- Stops a robot's elbow at the closing end of its travel, where a rubber buffer on the lower arm strikes it.
- Datum: a flat seat on the elbow housing, centred 137 mm from the elbow's axis. There is room for 42 mm radially and 60 mm along the motion.
- In the seat: two M8 threads 15 mm either side of centre along the motion, and a Ø12 pin hole in the centre.
- The buffer's face is 24 wide radially and 42 high. Its middle is 138 mm from the axis and 26 mm above the seat. It must be met 25 mm from the seat's centre, along the motion.
- Worst blow: 19 kN.
- Another part of the arm sweeps out to radius 122; a lug passes 59 mm above the seat.
- Dust and coolant spray. 300 a year.

The buffer spreads 19 kN over roughly 24 x 41 mm, about 19 MPa, so aluminium 6061 is hard enough. A plain block of 26 x 50 x 46, milled from bar, does the job.

Half of the 50 mm length puts the struck end where the buffer needs it. The 26 mm width covers the buffer and leaves 2 mm to the part that sweeps inside. The height backs all but the top millimetre of the buffer and stays 13 mm under the passing lug.

The blow tries to tip the block: 19 kN x 26 mm = 494 N m. The screw nearer the buffer is 40 mm from the far edge and takes nearly 12 kN, which an M8 bears. A Ø12 dowel in the underside takes the shear at about 170 MPa, so the screws needn't. Their heads are sunk 9 mm.

CAD program (build123d, mm):

```python
"""J3 zero block."""

from math import radians, tan
from typing import NamedTuple
from build123d import *

NEAR = Rot(90, 0, 0)
FLIP = Rot(180, 0, 0)
ORIGIN = Location()
CLEARANCE = {3: 3.4, 4: 4.5, 5: 5.5, 6: 6.6, 8: 9, 10: 11, 12: 13.5}  # ISO 273
COUNTERBORE = {3: 6.5, 4: 8, 5: 10, 6: 11, 8: 14, 10: 17, 12: 20}
POINT = tan(radians(20))  # height of a 140 degree drill point per mm of radius
DOWELS = {4: 10, 6: 16, 8: 24, 12: 28}  # ISO 2338, diameter and length: each stands half in either piece


class Holes(NamedTuple):
    """Like holes in one face. Each place lies at a mouth, with z out of the metal."""
    places: list
    d: float
    depth: float
    pitch: float = 0  # of a tapped hole, whose d is the major diameter
    blind: bool = False
    sink: tuple = (0, 0)  # counterbore: diameter, depth
    reamed: bool = False
    runout: int = 3  # pitches that a blind hole is drilled past its thread

    @property
    def drilled(self):
        return self.depth + self.runout * self.pitch * self.blind

    @property
    def seats(self):
        return [place * Pos(0, 0, -self.sink[1]) for place in self.places]


def spots(face, points):
    return [face * Pos(*point) for point in points]


def corners(x, y):
    return [(x, y), (-x, y), (-x, -y), (x, -y)]


def up(z):
    return Pos(0, 0, z)


def clear(places, m, depth, sunk=0):
    return Holes(places, CLEARANCE[m], depth, sink=(COUNTERBORE[m], sunk) if sunk else (0, 0))


def dowelled(places, d):
    return Holes(places, d, DOWELS[d] / 2 + 1, blind=True, reamed=True)


def profile(points, radii=None):
    """A flat face through points; radii rounds the corners that it names by number."""
    with BuildSketch(mode=Mode.PRIVATE) as sketch:
        with BuildLine():
            Polyline(*points, close=True)
        make_face()
        for k, radius in (radii or {}).items():
            fillet(sketch.vertices().sort_by_distance((*points[k], 0))[0], radius)
    face = sketch.face()
    return face if face.normal_at().Z > 0 else -face


def oblong(w, h, r=0):
    return profile(corners(w / 2, h / 2), dict.fromkeys(range(4), r) if r else None)


def pad(face, at, height, taper=0, mode=Mode.ADD, edge=0):
    """Extrudes a face along the z of a place; edge rounds the far rim."""
    solid = extrude(face, height, dir=(0, 0, 1), taper=taper, mode=Mode.PRIVATE).solid()
    if edge:
        solid = solid.fillet(edge, solid.faces().sort_by(Axis.Z)[-1].outer_wire().edges())
    add(at * solid, mode=mode)


def drill(*patterns):
    for holes in patterns:
        r, core = holes.d / 2, round(holes.d - holes.pitch, 2) / 2
        mouth = [(holes.sink[0] / 2, 1), (holes.sink[0] / 2, -holes.sink[1]), (r, -holes.sink[1])] if holes.sink[0] else [(r, 0.01)]
        pilot = [(core, -holes.depth), (core, -holes.drilled)] if holes.blind and holes.pitch else []
        section = [(0, mouth[0][1]), *mouth, (r, -holes.depth), *pilot, (0, -holes.drilled - core * POINT * holes.blind)]
        tool = Solid.revolve(NEAR * profile(section), 360, Axis.Z)
        add([place * tool for place in holes.places], mode=Mode.SUBTRACT)


def plate(face, thickness, *patterns):
    with BuildPart() as part:
        pad(face, ORIGIN, thickness)
        drill(*patterns)
    return part.part


ELBOW_BLOCK = (26, 50, 46)
BLOCK_SCREWS = [(0, -15), (0, 15)]
J3_ZERO_HOLES = clear(spots(up(ELBOW_BLOCK[2]), BLOCK_SCREWS), 8, ELBOW_BLOCK[2], 9)
J3_ZERO_PIN = dowelled([Location(FLIP)], 12)

result = plate(oblong(*ELBOW_BLOCK[:2]), ELBOW_BLOCK[2], J3_ZERO_HOLES, J3_ZERO_PIN)
```
